- Seals the lid of a dust-bag chamber, so that a vacuum motor draws through the bag and not past the lid.
- Chamber mouth: a flat-topped wall about 3 mm wide; outline 117 × 178 mm, corner radius 12.
- The lid is flat above it. When shut, stops hold it 3.0 mm over the wall.
- The lid hinges at the back. Only two pairs of small neodymium magnets, 6 mm across and 5 mm long, hold it down, 92 mm ahead of the hinge's axis; the middle of the chamber's mouth is 64 mm ahead of it. So the seal must close with little force.
- Suction up to 20 kPa; dry dust; opened about once a month for years.
- It stays on the lid when that opens.
- Number a year: 40,000.

The gap is fixed at 3.0 mm, so the free choices are thickness and width. Foam of 4.5 mm is squeezed by a third. That takes up warp in a long moulded lid, yet a soft grade lets two pairs of magnets shut it. The wall presses on about 560 × 3 = 1,680 mm² of foam. At 10 kPa that is 17 N, or 17 × 64 / 92 / 2 = 6 N for each pair, which magnets of this size give when they touch. Common sponge rubber, at about 50 kPa, would need 29 N a pair and hold the lid off its stops. So the sheet is soft EPDM foam with semi-closed cells, of a grade that seals against air at a third's squeeze and needs at most 10 kPa for it. Open-celled foam, as most soft polyurethane is, would let the suction draw air through the ring itself. Solid rubber would need far more force for the same squeeze.

The ring's outline is that of the chamber, 117 × 178 mm with 12 mm corners. It is 6 mm wide, twice the wall, and the extra 3 mm lies inward. The lid can sit a little off through its hinge play, and the wall still meets foam.

Self-adhesive sheet is cut on a steel-rule die. The tool is cheap, there is no moulding, and the adhesive holds the ring to the flat lid without a groove. One closed ring has no butt joint to leak.

The model, in CadQuery:

```python
"""Lid gasket."""

import cadquery as cq

CHAMBER = (133, 250, -62, 116)
LID_GASKET = (6, 4.5)

x0, x1, y0, y1 = CHAMBER
width, height = LID_GASKET
center = ((x0 + x1) / 2, (y0 + y1) / 2, 0)


def rounded_block(grow):
    return (
        cq.Workplane("XY", origin=center)
        .rect(x1 - x0 + 2 * grow, y1 - y0 + 2 * grow)
        .extrude(height)
        .edges("|Z")
        .fillet(12 + grow)
    )


result = rounded_block(0).cut(rounded_block(-width))
```
